A mower's battery pack lies in a plastic box and must not rattle. Two of these pads go under it.

- Pack: 192 × 102 mm underneath, edges rounded by 4 mm, 2.4 kg.
- The gap between the box's floor and the pack is 3 mm when the pack touches the roof above it. Moulding tolerances change it by some tenths.
- The pads lie across the pack, with their middles 45 mm to each side of its centre.
- They must stay in place while the box is held open side up and the pack is set in.
- Motion: constant shaking from rough lawns, for years.
- Closed, dry space.
- 40,000 a year.

Something soft has to fill a gap that varies, and push the pack up against the roof. Self-adhesive foam does this for very little. It is cut with a steel-rule die and stuck to the box's floor, so it can't shift while the pack goes in.

- The pad is 4.2 mm thick. In the 3 mm gap it is squeezed by 1.2 mm, or 29%, so it still presses when the gap is a few tenths larger.
- It is 92 mm long. The pack's flat underside is 102 − 2 × 4 = 94 mm, so the whole pad carries.
- It is 40 mm wide. Two pads give 2 × 40 × 92 = 7,360 mm², and the pack's 24 N rests on them with only 3 kPa.
- The foam must press harder than that, and for years, or the pack sinks away from the roof and rattles. So it is to be a polyurethane foam with a low compression set that gives 10 to 30 kPa when squeezed by a quarter. Even 10 kPa on 7,360 mm² is 74 N, three times the pack's weight.
- The corners are rounded by 4 mm.

The model, in CadQuery:

```python
"""Battery pad."""

import cadquery as cq

BATTERY = (192, 102, 76)
PAD_T = 4.2

pad = (
    cq.Workplane("XY")
    .box(40, BATTERY[1] - 10, PAD_T, centered=(True, True, False))
    .edges("|Z")
    .fillet(4)
)

result = pad
```
